Output shaft and final gear of a classroom robot's wheel motor: 59 rpm free, 0.62 N m at stall, and 20 N sideways at the tip when the robot hits a bump.

Heights run from the shaft's lower end.

- Ball bearings: bore 4 mm from 0 to 3 mm, inner ring 5.2 mm across; bore 6 mm from 16 to 19 mm, inner ring 7.2 mm. The upper one is lowered over the shaft with the cover. Allow 0.3 mm of end play.
- Drive: 12 hardened teeth of module 0.5, 20°, shift +0.3, full from 7.75 to 12.75 mm, on centres of 11.25 mm; ratio 33:12.
- On the driver's axis turn a 16.9 mm wheel up to 5.2 mm and a 15.4 mm wheel from 12.75 mm up.
- Robot wheel: 25-tooth servo spline, 5.9 mm over the tips, from 20 to 24 mm, with an M3 screw entering 5 mm.

The case walls are 17.8 mm apart. 20,000 a year.

Gear, shaft and spline can be one piece, because the 5.9 mm spline passes the 6 mm bearing. That removes a joint which would carry 0.62 N m. Brass C360 suits it: it turns, taps, broaches and hobs well. The price is wear, as the flanks bed in under stalls.

The 33 teeth with a shift of -0.3 are 17.2 mm over the tips, 0.3 mm from each wall, and 4.5 mm wide. The shaft is 5 mm thick below the wheel and 6.6 mm above it, to pass the two neighbouring wheels by 0.3 and 0.2 mm.

The journals are 0.01 mm under the bearing bores, so the shaft slips in by hand. Shoulders set the end play.

A 4.9 mm neck below the spline gives the broach room to run out. It is the weakest section: round the 3 mm thread, 620 / 19.9 = 31 MPa in shear. The thread is 6 mm deep, with a countersunk mouth.

CAD program (CadQuery, mm):

```python
"""Output gear, its lower end on z = 0. The heights deck_z to upper_bearing_z count from the case's foot, 19.2 mm below that end."""

from math import acos, cos, pi, radians, sin, tan
import cadquery as cq

deck_z = 22.5
boss_z = 39.2

# Involute spur teeth; backlash is what the tooth is thinned by on its pitch circle.
module, count, shift, backlash = 0.5, 33, -0.3, 0.06
pressure_angle = 20
pitch_d = module * count
tip_d = module * (count + 2 + 2 * shift)
root_d = module * (count - 2.5 + 2 * shift)

end_play, grease_film = 0.3, 0.05  # this shaft floats between its bearings; the gears on the driver's axis lie on grease
face_gap = end_play + 0.4  # between gears that overlap; 0.4 is left when one floats up to the other
first_wheel_w = 1.2
second_wheel_w = 1.3
output_wheel_w = 4.5
stub_lead = 0.3
edge_break = 0.1
first_z = deck_z + grease_film
first_wheel_z = first_z + stub_lead
second_wheel_z = first_wheel_z + first_wheel_w + face_gap
output_wheel_z = second_wheel_z + second_wheel_w + face_gap
spline_teeth, spline_root_d, spline_gap_angle = 25, 5, 60
spline_d = 5.9
spline_l = 4
spline_chamfer = 0.15
horn_thread_d = 3
horn_drill_d = 2.5
horn_countersink_d = 3.8
horn_thread_l, horn_drill_l = 6, 8
hub_d, waist_d, neck_d, wheel_chamfer = 6.6, 5, 4.9, 0.15  # above the wheel, below it, and under the spline
journal_play, journal_lead = 0.01, 0.3  # g6 journals: the shaft slips into its bearings and lifts out by hand

upper_bearing_bore, lower_bearing_bore = 6, 4
bearing_w = 3
bearing_lead = 0.3
lower_bearing_z, upper_bearing_z = deck_z - bearing_lead - bearing_w, 35.2
output_l = boss_z + spline_l - lower_bearing_z


def tooth_gaps(z):
    """All gaps between the wheel's teeth, from height z up; a tooth is centred on +x."""
    angle = radians(pressure_angle)
    base_r, root_r, tip_r = pitch_d / 2 * cos(angle), root_d / 2, tip_d / 2 + 0.01
    middle_r = (base_r + tip_r) / 2
    thickness = module * (pi / 2 + 2 * shift * tan(angle)) - backlash

    def flank(r, side):
        roll = acos(min(base_r / r, 1))
        half_gap = pi / count - thickness / pitch_d - (tan(angle) - angle) + (tan(roll) - roll)
        return r * cos(half_gap), side * r * sin(half_gap)

    gap = (
        cq.Workplane("XY")
        .moveTo(*flank(root_r, -1))
        .threePointArc((root_r, 0), flank(root_r, 1))
        .lineTo(*flank(base_r, 1))
        .threePointArc(flank(middle_r, 1), flank(tip_r, 1))
        .lineTo(tip_r + module, 0)
        .lineTo(*flank(tip_r, -1))
        .threePointArc(flank(middle_r, -1), flank(base_r, -1))
        .close()
        .extrude(output_wheel_w)
        .val()
    )
    return (
        cq.Workplane("XY", origin=(0, 0, z))
        .polarArray(0, 180 / count, 360, count)
        .eachpoint(lambda loc: gap.moved(loc), True)
    )


def output_profile():
    """(diameter, z) up the outside of the output gear's blank, from its lower end."""
    lower_d, upper_d = lower_bearing_bore - journal_play, upper_bearing_bore - journal_play
    wheel_z, shoulder_z = output_wheel_z - lower_bearing_z, upper_bearing_z - end_play - lower_bearing_z
    wheel_top_z, neck_z, spline_z = wheel_z + output_wheel_w, shoulder_z + end_play + bearing_w, output_l - spline_l
    return [
        (lower_d - 2 * journal_lead, 0), (lower_d, journal_lead), (lower_d, bearing_w), (waist_d, bearing_w), (waist_d, wheel_z),
        (tip_d - 2 * wheel_chamfer, wheel_z), (tip_d, wheel_z + wheel_chamfer), (tip_d, wheel_top_z - wheel_chamfer), (tip_d - 2 * wheel_chamfer, wheel_top_z),
        (hub_d, wheel_top_z), (hub_d, shoulder_z), (upper_d, shoulder_z), (upper_d, neck_z - journal_lead),
        (upper_d - 2 * journal_lead, neck_z), (neck_d, neck_z), (neck_d, spline_z),
        (spline_d, spline_z), (spline_d, output_l - spline_chamfer), (spline_d - 2 * spline_chamfer, output_l),
    ]


def spline_gaps(z):
    """All gaps between the spline's teeth, from height z up."""
    depth = (spline_d - spline_root_d) / 2 + edge_break
    half_w = depth * tan(radians(spline_gap_angle / 2))
    gap = cq.Workplane("XY").polyline([(0, 0), (depth, -half_w), (depth, half_w)]).close().extrude(spline_l).val()
    return (
        cq.Workplane("XY", origin=(0, 0, z))
        .polarArray(spline_root_d / 2, 180 / spline_teeth, 360, spline_teeth)
        .eachpoint(lambda loc: gap.moved(loc), True)
    )


half_section = [(d / 2, z) for d, z in [(0, 0), *output_profile(), (0, output_l)]]

result = (
    cq.Workplane("XZ")
    .polyline(half_section)
    .close()
    .revolve(360, (0, 0, 0), (0, 1, 0))
    .cut(tooth_gaps(output_wheel_z - lower_bearing_z))
    .cut(spline_gaps(output_l - spline_l))
    .faces(">Z")
    .workplane(origin=(0, 0, output_l))
    .cskHole(horn_thread_d, horn_countersink_d, 90, horn_thread_l)
    .faces(">Z")
    .workplane(origin=(0, 0, output_l))
    .hole(horn_drill_d, horn_drill_l)
)
```
